- Driven pulley of the belt that rolls a robot's forearm.
- Datum: the rear end of the hollow shaft it sits on; distances run forward.
- Shaft: 35 mm outside; a key 5 mm wide stands 1.1 mm proud from 4.5 to 16.5; a flat for a set screw is centred at 5, a quarter turn from the key: with the flat on top, the key is on the left, looking forward. A hex key reaches in from above at 5.
- Belt: HTD 5M, 285 mm long, 9 mm wide, its middle at 14.
- Motor pulley: 24 teeth, axis 61.2 mm away, up to 43 mm across; it guides the belt on the front side only.
- A fixed plate stands at 31. The motor's plate lies on its rear side, from 26 to 31, and reaches to 28 mm from the shaft's axis.
- 3.2 N m peak, 3,300 rpm, reversing.
- 1,500 a year.

Belt length and centre distance settle the size: 40 teeth, 62.5 mm over the tips, so the motor is geared down 1.67:1. The peak belt pull is only 3.2 / 0.032 = 100 N. Aluminium 6061-T6 carries that and keeps the fast shaft light. Hard anodising protects the grooves from wear.

The pulley is 19 mm long: an 8 mm hub and 11 mm of teeth for the 9 mm belt. The motor pulley guards the front edge of the belt, so this one needs a flange only at the rear. The hub does that job. At 69 mm it stands above the belt's back, and no separate flange has to be fitted.

The M4 set screw sits in the hub, 4 mm from its rear face, beside the belt's track and under the access from above. It only keeps the pulley in place; the key carries the torque. The blank is turned, the keyway broached and the grooves milled.

CAD program (build123d, mm):

```python
"""R pulley.

z = 0 is the hub's rear face, 1 mm forward of the shaft's rear end. z points forward, y up (set screw) and x to the left (keyway)."""

import math
from typing import NamedTuple
from build123d import *

CENTRE = (0, 0)
LEAD_IN = 0.5
PITCH = {3: 0.5, 4: 0.7, 5: 0.8, 6: 1, 8: 1.25, 10: 1.5, 12: 1.75, 16: 2}
RUN_OUT = 3  # pitches of drilled hole under a blind thread
REAMING, REAMER_ROOM = 0.2, 1  # what a reamer takes off the diameter; drilled hole under a blind reamed one


class Holes(NamedTuple):
    """Equal holes in the face at level `at` that looks toward `side`.

    kind: through, blind, tap, tap through, ream, dowel (reamed and blind), recess (flat floor) or seat (a fit, with lead-in)."""

    side: str
    at: float
    spots: list
    d: float
    depth: float
    kind: str = "through"
    fine: float = 0

    @property
    def pitch(self):
        return self.fine or PITCH[self.d]


def point(axis, level, spot=CENTRE):
    """The point at a level along an axis; spot gives the two other coordinates in the order x, y, z."""
    values = list(spot)
    values.insert("xyz".index(axis[-1]), level)
    return Vector(*values)


def way(side):
    return point(side, -1 if side[0] == "-" else 1)


def seat(side, level, spot=CENTRE, turn=0):
    """A place whose z points toward side."""
    across = (0, 1, 0) if side[-1] == "x" else (1, 0, 0)
    return Plane(point(side, level, spot), across, way(side)).location * Rot(0, 0, turn)


def polar(radius, angle, centre=CENTRE):
    return centre[0] + radius * math.cos(math.radians(angle)), centre[1] + radius * math.sin(math.radians(angle))


def bends(circles, inset=0):
    """Each arc of the outline that runs round a row of circles: centre, signed radius, first and last angle."""
    normals = []
    for a, b in zip(circles, circles[1:] + circles[:1]):
        heading = math.atan2(b[1] - a[1], b[0] - a[0])
        normals.append(math.degrees(heading - math.acos((a[2] - b[2]) / math.dist(a[:2], b[:2]))))
    return [
        ((u, v), r - inset, first, first + ((last - first) % 360 if r > 0 else -((first - last) % 360)))
        for (u, v, r), first, last in zip(circles, normals[-1:] + normals[:-1], normals)
    ]


def outline(circles, axis, level, inset=0):
    """A sketch across an axis: arcs of the circles, joined by their tangents."""
    if len(circles) == 1:
        return Face(Wire.make_circle(circles[0][2] - inset, Plane(seat("+" + axis, level, circles[0][:2]))))
    arcs = [[point(axis, level, polar(r, a, c)) for a in (a0, (a0 + a1) / 2, a1)] for c, r, a0, a1 in bends(circles, inset)]
    edges = []
    for arc, following in zip(arcs, arcs[1:] + arcs[:1]):
        edges += [Edge.make_three_point_arc(*arc), Edge.make_line(arc[2], following[0])]
    return Face(Wire(edges))


def slab(circles, axis, start, end, mode=Mode.ADD):
    """Extrudes an outline between two levels."""
    extrude(outline(circles, axis, start), end - start, dir=point(axis, 1), mode=mode)


def block(x, y, z, mode=Mode.ADD):
    """A box between two values each of x, y and z."""
    with Locations((min(x), min(y), min(z))):
        Box(*(abs(b - a) for a, b in (x, y, z)), align=Align.MIN, mode=mode)


def prism(circles, axis, start, end):
    with BuildPart() as solid:
        slab(circles, axis, start, end)
    return solid.part


def turned(profile, axis="z", centre=CENTRE, mode=Mode.ADD):
    """Revolves a profile of (radius, level) about an axis."""
    sketch = Face(Wire.make_polygon([point(axis, level, (centre[0] - r, centre[1])) for r, level in profile]))
    revolve(sketch, Axis(point(axis, 0, centre), point(axis, 1)), mode=mode)


def stepped(outside, inside=(), edge=LEAD_IN):
    """The profile of a round piece from rows of (diameter, from, to); every outer corner is chamfered."""
    out = [(d / 2, z) for d, *ends in outside for z in ends]
    bore = [(d / 2, z) for d, *ends in inside for z in ends] or [(0, out[0][1]), (0, out[-1][1])]
    sharp, profile = [Vector(*p) for p in out + bore[::-1]], []
    for before, corner, after in zip(sharp[-1:] + sharp[:-1], sharp, sharp[1:] + sharp[:1]):
        legs = (before - corner, after - corner)
        broken = edge and corner.X and legs[1].cross(legs[0]).Z > 0 and min(leg.length for leg in legs) > 1.5 * edge
        profile += [corner + leg.normalized() * edge for leg in legs] if broken else [corner]
    return [(round(p.X, 3), round(p.Y, 3)) for p in profile]


def hole_profile(holes):
    """Half the section of one hole, from its mouth at level 0 downward."""
    r, depth = holes.d / 2, holes.depth
    if holes.kind in ("tap", "dowel"):
        core, floor = (r - holes.pitch / 2, depth + RUN_OUT * holes.pitch) if holes.kind == "tap" else (r - REAMING / 2, depth + REAMER_ROOM)
        return [(0, 0), (r, 0), (r, -depth), (core, -depth), (core, -floor), (0, -floor)]
    mouth = [(r + LEAD_IN, 0), (r, -LEAD_IN)] if holes.kind == "seat" else [(r, 0)]
    return [(0, 0), *mouth, (r, -depth), (0, -depth)]


def drill(*patterns):
    """Cuts patterns of holes."""
    for holes in patterns:
        with BuildPart(mode=Mode.PRIVATE) as cutter:
            turned(hole_profile(holes))
        add([seat(holes.side, holes.at, spot) * cutter.part for spot in holes.spots], mode=Mode.SUBTRACT, clean=False)


BELT_PITCH = 5
R_TUBE = 35
KEYS = {24: (8, 7, 4), 14: (5, 5, 3), 10: (3, 3, 1.8), R_TUBE: (5, 3, 1.9)}  # DIN 6885 by shaft: width, height, depth in the shaft; the tube takes the low form
KEY_ROOM = 0.3


def key_levels(shaft):
    """The floor of a key's groove and the key's back, from the axis."""
    floor = shaft / 2 - KEYS[shaft][2]
    return floor, floor + KEYS[shaft][1]


def keyway(shaft, start, end):
    """Cuts a hub's keyway toward +x."""
    half = KEYS[shaft][0] / 2
    block((0, key_levels(shaft)[1] + KEY_ROOM), (-half, half), (start, end), Mode.SUBTRACT)


PULLEY_WIDTH = 19
PULLEY_HUB = 8
PITCH_LINE, GROOVE_RADIUS, GROOVE_DEPTH, GROOVE_FLARE, TIP_RADIUS = 0.57, 1.6, 2.16, 6, 0.48  # HTD 5M, the H5M groove of ISO 13050
R_PULLEY_TEETH = 40


def pulley_diameter(teeth):
    return round(teeth * BELT_PITCH / math.pi - 2 * PITCH_LINE, 2)


def pulley_rows(teeth, bore):
    tips = pulley_diameter(teeth)
    return [(round(tips + 6), 0, PULLEY_HUB), (tips, PULLEY_HUB, PULLEY_WIDTH)], [(bore, 0, PULLEY_WIDTH)]


def pulley_holes(teeth, bore):
    radius = max(pulley_rows(teeth, bore)[0])[0] / 2
    return Holes("+y", radius, [(0, PULLEY_HUB / 2)], 4, radius - bore / 2 + 0.5, "tap through")


def belt_groove(teeth):
    """The groove on +x: its round root, then on each side a flared flank, a tip radius and a corner outside the pulley."""
    tips, apart = pulley_diameter(teeth) / 2, GROOVE_RADIUS + TIP_RADIUS
    root = tips - GROOVE_DEPTH + GROOVE_RADIUS
    along, across = polar(root, -GROOVE_FLARE)
    flank_length = math.sqrt((tips - TIP_RADIUS + 0.01) ** 2 - (across + apart) ** 2) - along  # the tip radius runs out just over the blank
    u, v = polar(flank_length, GROOVE_FLARE, polar(apart, 90 + GROOVE_FLARE, (root, 0)))
    out, side = polar(tips + 2, 180 / teeth - 0.2)
    return [(root, 0, GROOVE_RADIUS), (u, -v, -TIP_RADIUS), (out, -side, 1.98), (out, side, 1.98), (u, v, -TIP_RADIUS)]


teeth = R_PULLEY_TEETH
bore = R_TUBE

groove = prism(belt_groove(teeth), "z", PULLEY_HUB, PULLEY_WIDTH)
with BuildPart() as wheel:
    turned(stepped(*pulley_rows(teeth, bore)))
    with PolarLocations(0, teeth):
        add(groove, mode=Mode.SUBTRACT)
    drill(pulley_holes(teeth, bore))
    keyway(bore, 0, PULLEY_WIDTH)

result = wheel.part
```
